An 11 W chip on a server board needs a heat sink. The chip is 23 x 22 mm, and its centre and top face are the datum. Air flows along x, already warmed by the processors. Two sprung push pins hold the sink to the board, at x -17.5, y 14.4 and x 17.5, y -14.4. Their shanks are 3 mm, and their 6 mm heads press on the sink 2.5 mm above the chip and need a finger's or a tool's access from above. An expansion card may lie 15 mm above the chip. Make it cheap, at 100,000 a year.

Fins along the air stream mean a constant section, so this is an aluminium 6063 extrusion sawn to 44 mm. The base is 2.5 mm, where the pin heads seat. Thirteen 1 mm fins at 3.2 mm pitch rise to 9 mm, well under the card.

The pitch is tied to the pins: y 14.4 is 4.5 pitches, midway between two fins. Each pocket, 8.5 mm wide, takes out just those two and leaves the next ones whole. It gives the 6 mm head 1.25 mm on each side. Holes are 4.2 mm, so the pins find the board easily.

Two 5 mm cross-cuts break the fins into short lengths, so the air starts afresh on each. About 0.0066 m² of surface remains. At an assumed 50 W/m²K, 11 / (0.0066 x 50) is 33 °C above the local air, still to be tested.

The model, in FreeCAD:

```python
"""Chipset sink."""

import FreeCAD as App
import Part
from FreeCAD import Vector

PUSH_PINS = [(-17.5, 14.4), (17.5, -14.4)]
CHIP_SINK_L, CHIP_SINK_BASE, CHIP_SINK_H, CHIP_FINS, CHIP_FIN_PITCH, CHIP_FIN_T = 44, 2.5, 9, 13, 3.2, 1
CHIP_SINK_SLOTS, CHIP_SLOT_W, PIN_POCKET = (-9.5, 9.5), 5, 9

width = (CHIP_FINS - 1) * CHIP_FIN_PITCH + CHIP_FIN_T
fin_h = CHIP_SINK_H - CHIP_SINK_BASE


def centred_box(length, depth, height, x, y, z):
    return Part.makeBox(length, depth, height, Vector(x - length / 2, y - depth / 2, z))


# Base plate with its row of fins
base = centred_box(CHIP_SINK_L, width, CHIP_SINK_BASE, 0, 0, 0)
fins = [
    centred_box(CHIP_SINK_L, CHIP_FIN_T, fin_h, 0, (i - (CHIP_FINS - 1) / 2) * CHIP_FIN_PITCH, CHIP_SINK_BASE)
    for i in range(CHIP_FINS)
]

# Cross slots through the fins, and clearance around the push pins
slots = [centred_box(CHIP_SLOT_W, 44, fin_h, x, 0, CHIP_SINK_BASE) for x in CHIP_SINK_SLOTS]
pockets = [centred_box(PIN_POCKET + 2, PIN_POCKET - 0.5, fin_h, x, y, CHIP_SINK_BASE) for x, y in PUSH_PINS]
pin_holes = [Part.makeCylinder(4.2 / 2, CHIP_SINK_H, Vector(x, y, 0)) for x, y in PUSH_PINS]

result = base.fuse(fins).cut(slots).cut(pockets).cut(pin_holes).removeSplitter()
Part.show(result)
```
